- In a squat, an elastic cord draws the front edge of a cloth hip wing away from the groin. This arm holds the cord's lower end and lets the wearer set its length.
- From the hip axis, forward and up: pivot at 41, -62; the cord's eye in the wing at about 76, -4.
- Pivot: an M5 screw through a 4 mm bracket and a 1 mm nylon washer. The bracket has two stop edges, each 9 mm from the pivot.
- Cord: 3 mm, taken as 10 N. An M5 screw with a 36 mm thumb wheel must clamp it.
- It hangs beside a moving leg, so no sharp corners.
- Eight a year.

I turn the arm from 6061 bar and polish it: a 17 mm rod that swells through a cone into a 28 mm hub. The hub takes the thumb wheel's screw, and its edges are broken so they don't catch on clothing.

The cord passes a 4 mm cross hole, 7.5 mm behind the hub's face, and the wheel's screw comes down the hub's axis to pinch it there. It needs a floor to pinch against: with a thread that ran 2 mm past the cross hole, and its drill 4.4 mm, the screw would push the cord into the well and could shear it on the rim. So the 4.2 mm tapping hole ends flat at 9.4 mm, 0.1 mm above the cross hole's floor, which leaves no step under the cord. It is threaded 8 mm deep with a bottoming tap, and that lets the screw squeeze the 3 mm cord to 1.5 mm. The hole lies 48.5 mm from the pivot, so with the arm level, and seen from the side, the cord drops almost straight from the wing's eye, only 13 mm further forward.

At the pivot, a milled flat bears on the nylon washer and is tapped M5, 8 mm deep. The flat ends 9.5 mm from the pivot. The full round beyond it forms a shoulder that lands on the bracket's edges, so the arm carries its own stop. Milling leaves the edges of the flat and the shoulder sharp, and drilling the cross hole's mouths, which would chafe the cord: all are broken before polishing. The flat's sides and the shoulder lose 0.5 mm, and the flat's tail end 1.5 mm, to meet the turned chamfer there. The mouths are countersunk 6.4 mm across, which takes at least 0.5 mm off them even where the hub falls away into its cone. The shoulder's break lets the arm swing half a degree further at each stop.

The part in CadQuery (millimetres):

```python
"""Stay arm. A polished rod with a hub, along z from its pivot. It swings with the thigh, ahead of the exoskeleton's thigh strut, and folds down beside it;
the thumb wheel's screw pinches the elastic cord from the hip wing."""

import math
import cadquery as cq

EDGE = 0.5                          # breaks of the milled edges
PITCH = {2: 0.4, 2.5: 0.45, 3: 0.5, 4: 0.7, 5: 0.8}
ARM_D = 17
ARM_TAIL, TAIL_EDGE = 8, 1.5
ARM_END = 56
ARM_HUB_D, ARM_HUB_L, ARM_CONE_L = 28, 9, 9
HUB_EDGE = 1
ARM_FLAT, ARM_SHOULDER, ARM_THREAD = 5, 9.5, 8          # the flat lies so far from the arm's axis, and ends so far before the pivot
CORD_GRIP = 7.5
CORD_EYE_D, CORD_MOUTH_D = 4, 6.4   # the mouths are measured at the hub's full diameter


def hole(plane, origin, d, depth):
    """The cutter of a flat-bottomed hole, downward from the plane."""
    return cq.Workplane(plane, origin=origin).circle(d / 2).extrude(-depth)


def mouth(d, way, z):
    """The cutter of a 90 degree countersink, d across where it begins, 1 mm outside the hub."""
    return cq.Solid.makeCone(d / 2, 0.5, d / 2 - 0.5,
                             cq.Vector(0, way * (ARM_HUB_D / 2 + 1), z), cq.Vector(0, -way, 0))


ARM_PROFILE = [
    (0, -ARM_TAIL),
    (ARM_D / 2 - TAIL_EDGE, -ARM_TAIL),
    (ARM_D / 2, -ARM_TAIL + TAIL_EDGE),
    (ARM_D / 2, ARM_END - ARM_HUB_L - ARM_CONE_L),
    (ARM_HUB_D / 2, ARM_END - ARM_HUB_L),
    (ARM_HUB_D / 2, ARM_END - HUB_EDGE),
    (ARM_HUB_D / 2 - HUB_EDGE, ARM_END),
    (0, ARM_END),
]
CORD_THREAD, CORD_FLOOR = 8, CORD_GRIP + CORD_EYE_D / 2 - 0.1   # the flat floor stands just above the cross hole's, so that no step lies under the cord
HALF_CORNER = math.acos(2 * ARM_FLAT / ARM_D) / 2       # half the angle between the flat and the round, where they meet
SIDE_BREAK = ARM_D / 2 * math.cos(HALF_CORNER) - EDGE * math.sin(HALF_CORNER)
# The flat, the break of its tail end and those of its sides: each plane's axis and angle of turn, and its distance from the pivot's centre
FLAT_CUTS = [
    ((0, 0, 1), 0, ARM_FLAT),
    ((0, 1, 0), 45, (ARM_FLAT + ARM_TAIL - TAIL_EDGE) / math.sqrt(2)),
    ((0, 0, 1), math.degrees(HALF_CORNER), SIDE_BREAK),
    ((0, 0, 1), -math.degrees(HALF_CORNER), SIDE_BREAK),
]

arm = cq.Workplane("XZ").polyline(ARM_PROFILE).close().revolve(360, (0, 0, 0), (0, 1, 0))

# leaves the shoulder standing, with its edge broken
shoulder = cq.Solid.makeCone(ARM_D / 2 - EDGE, ARM_D / 2 + EDGE, 2 * EDGE, cq.Vector(0, 0, ARM_SHOULDER))
for axis, angle, out in FLAT_CUTS:
    slab = (
        cq.Workplane("XY")
        .box(ARM_D, ARM_D, ARM_TAIL + ARM_SHOULDER + 2 * EDGE, centered=(False, True, False))
        .translate((out, 0, -ARM_TAIL))
        .rotate((0, 0, 0), axis, angle)
    )
    arm = arm.cut(slab.cut(shoulder))

# The pivot's thread, drilled three pitches deeper
arm = (
    arm
    .cut(hole("YZ", (ARM_FLAT, 0, 0), 5, ARM_THREAD))
    .cut(hole("YZ", (ARM_FLAT, 0, 0), 5 - PITCH[5], ARM_THREAD + 3 * PITCH[5]))
)

# The thumb wheel's thread
arm = (
    arm
    .cut(hole("XY", (0, 0, ARM_END), 5, CORD_THREAD))
    .cut(hole("XY", (0, 0, ARM_END), 5 - PITCH[5], CORD_FLOOR))
)

# The cord's cross hole
cord_z = ARM_END - CORD_GRIP
arm = arm.cut(cq.Workplane("XZ", origin=(0, 0, cord_z)).circle(CORD_EYE_D / 2).extrude(ARM_HUB_D, both=True))
for way in (-1, 1):
    arm = arm.cut(cq.Workplane(obj=mouth(CORD_MOUTH_D + 2, way, cord_z)))

result = arm
```
